- Job: joins a large wheel to a crawler's short axle and holds it well out from the hull. 400 a year.
- Datum: the machine's middle; distances run outward along the axle.
- Axle: a 40 mm flange with its face at 80 mm, two 5 mm pins 15.5 mm either side of the centre, and an M8 thread in the middle.
- Hull: its side ends at 57 mm. At the rear wheels, a rail 38 mm above the axle and higher reaches 60 mm. A bearing carrier round the axle, 66 mm across, reaches 61.5 mm, with screw heads on it; its nose, 49 mm across, reaches 75.3 mm.
- Wheel: its rim's inner face is at 145.5 mm, with a 54 mm centre hole and four M8 stud holes on a 70 mm circle. The rim's barrel reaches back toward the hull as far as 105 mm, and is 90.6 mm across inside at its narrowest, next to that face. Four M6 screw heads, 10 mm across and 6 mm high, stand inward between the studs.
- Load: 235 N down at 147 mm with 165 N sideways at 133.5 mm radius; torque 25 N·m.
- Sewage and grit; the wheel is changed at the roadside.

The distance from flange to rim is 65.5 mm, so the part is mostly a tube. It is turned from aluminium 6061 and anodised against sewage. Outside it is 89 mm, enough to surround the stud circle and 0.8 mm clear of the rim's barrel all round, and it is hollowed from the wheel's side to a 3.5 mm wall. Bending there is only about 2 MPa.

A web 5 mm thick lies on the axle's flange, in a 40 mm socket that centres it. The two pins carry the torque. The wheel's load tips the hub with 37.8 N·m, which the M8 screw resists as about 1.9 kN over the flange's 20 mm radius.

The outer end is 20 mm thick, for four M8 studs. A 53.8 mm spigot centres the rim, and four recesses clear its own screw heads.

Toward the hull a skirt surrounds the bearing carrier and keeps stones off the seal, with 4 mm to the hull and at least 1 mm to the rail. Four 5 mm holes in the web let water drain.

The model, in CadQuery:

```python
"""Hub spacer."""

import math
import cadquery as cq

PITCH = {2: 0.4, 2.5: 0.45, 3: 0.5, 4: 0.7, 5: 0.8, 6: 1, 8: 1.25, 12: 1.5}
CLEAR = {2: 2.4, 2.5: 2.9, 3: 3.4, 4: 4.5, 5: 5.5, 6: 6.6, 8: 9}
CAP_HEAD = {2: 3.8, 2.5: 4.5, 3: 5.5, 4: 7, 5: 8.5, 6: 10}
LEAD_IN = 0.5
HALF_TRACK = 147
FLANGE_D = 40
HUB_X = 80
DRIVE_PINS = [(s * 15.5, 0) for s in (1, -1)]
SPACER_D = 89
SPACER_X = 61
RIM_T = 1.5
STUD_CIRCLE = 70
STUD_ANGLE = 23
STUD_SUNK = 13.5
STUDS, RIM_BOLTS = ([(STUD_CIRCLE / 2 * math.cos(math.radians(a + 90 * k)), STUD_CIRCLE / 2 * math.sin(math.radians(a + 90 * k))) for k in range(4)] for a in (STUD_ANGLE, STUD_ANGLE + 45))
RIM_PILOT = 54
HUB_RECESS_X = HUB_X - 3.5
HUB_FLOOR = HUB_X + 5


def holes(body, z, points, d, depth):
    """Blind holes from height z; a negative depth goes down."""
    return body.copyWorkplane(cq.Workplane("XY", origin=(0, 0, z))).pushPoints(points).circle(d / 2).cutBlind(depth)


def tapped(body, z, points, m, reach):
    """Blind threads for screws that reach so far in."""
    pitch = PITCH[m]
    body = holes(body, z, points, m, -(reach + 1.6 * pitch))
    return holes(body, z, points, m - pitch, -(reach + 3.3 * pitch))


def hub_socket():
    """The half section of a hub's socket for the axle's flange, from the screw's hole outward."""
    r = FLANGE_D / 2
    return [(CLEAR[8] / 2, HUB_FLOOR), (CLEAR[8] / 2, HUB_X), (r, HUB_X), (r, HUB_RECESS_X + LEAD_IN), (r + LEAD_IN, HUB_RECESS_X)]


r, face, pilot, hollow = SPACER_D / 2, HALF_TRACK - RIM_T, RIM_PILOT / 2 - 0.1, SPACER_D / 2 - 3.5
part = (
    cq.Workplane("XZ")
    .polyline([*hub_socket(), (38, HUB_RECESS_X), (38, SPACER_X), (r - 5, SPACER_X), (r, SPACER_X + 7), (r, face - 3), (r - 3, face), (pilot, face), (pilot, face + 2), (pilot - LEAD_IN, face + 2.5),
               (pilot - 2, face + 2.5), (pilot - 2, face - 20), (hollow, face - 20), (hollow, HUB_FLOOR)])
    .close()
    .revolve(360, (0, 0, 0), (0, 1, 0))
)
part = holes(part, HUB_X, DRIVE_PINS, 5.1, HUB_FLOOR - HUB_X)
part = holes(part, HUB_RECESS_X, STUDS, 5, HUB_FLOOR - HUB_RECESS_X)  # drains
part = holes(part, face, RIM_BOLTS, CAP_HEAD[6] + 1, -6.5)
part = tapped(part, face, STUDS, 8, STUD_SUNK)

result = part
```
